A 120 g blower in a robot vacuum is held between two flat plastic faces. A ring on each side of it must keep vibration from the housing; the lower one also seals the blower's inlet against 1,800 Pa.

Requirements, measured from the blower's axis:
- the gap between blower and plastic face is 2.1 mm on each side, set by hard stops;
- a round collar or motor can, 33.8 mm across, passes through the ring;
- the plastic face has a hole that is 35.6 mm wide at the ring below and 37.6 mm above;
- a raised lip on that face, 46.6 mm inside and 1.5 mm high, surrounds the ring;
- each ring may push back with about 20 N at most;
- warm, dusty air; the same ring should fit both sides;
- 200,000 a year.

The ring has to seal and cushion at once, so it is closed-cell foam: air cannot pass through it, and it stays soft. Solid rubber would seal too, but would carry more vibration across.

- Thickness: 3 mm, squeezed to 2.1, which is 30%. The 0.9 mm of squeeze takes up the tolerances of blower and mouldings.
- Bore: 34 mm, 0.1 mm clear of the collar all round, so the collar centres it.
- Outside: 46 mm, 0.3 mm inside the lip, which keeps it from creeping outward.
- Bearing width: 5.2 mm round the lower hole and 4.2 mm round the upper one.

The ring's area is π/4 x (46² - 34²) = 754 mm². For 20 N the foam must therefore give no more than about 27 kPa at 30% squeeze, which calls for a soft grade. A flat ring is die-cut from sheet.

CAD program (CadQuery, mm):

```python
"""Fan ring."""

import cadquery as cq

GASKET_T = 3
FAN_EYE = 34
RING_D = 46


ring = cq.Workplane("XY").circle(RING_D / 2).circle(FAN_EYE / 2).extrude(GASKET_T)

result = ring
```
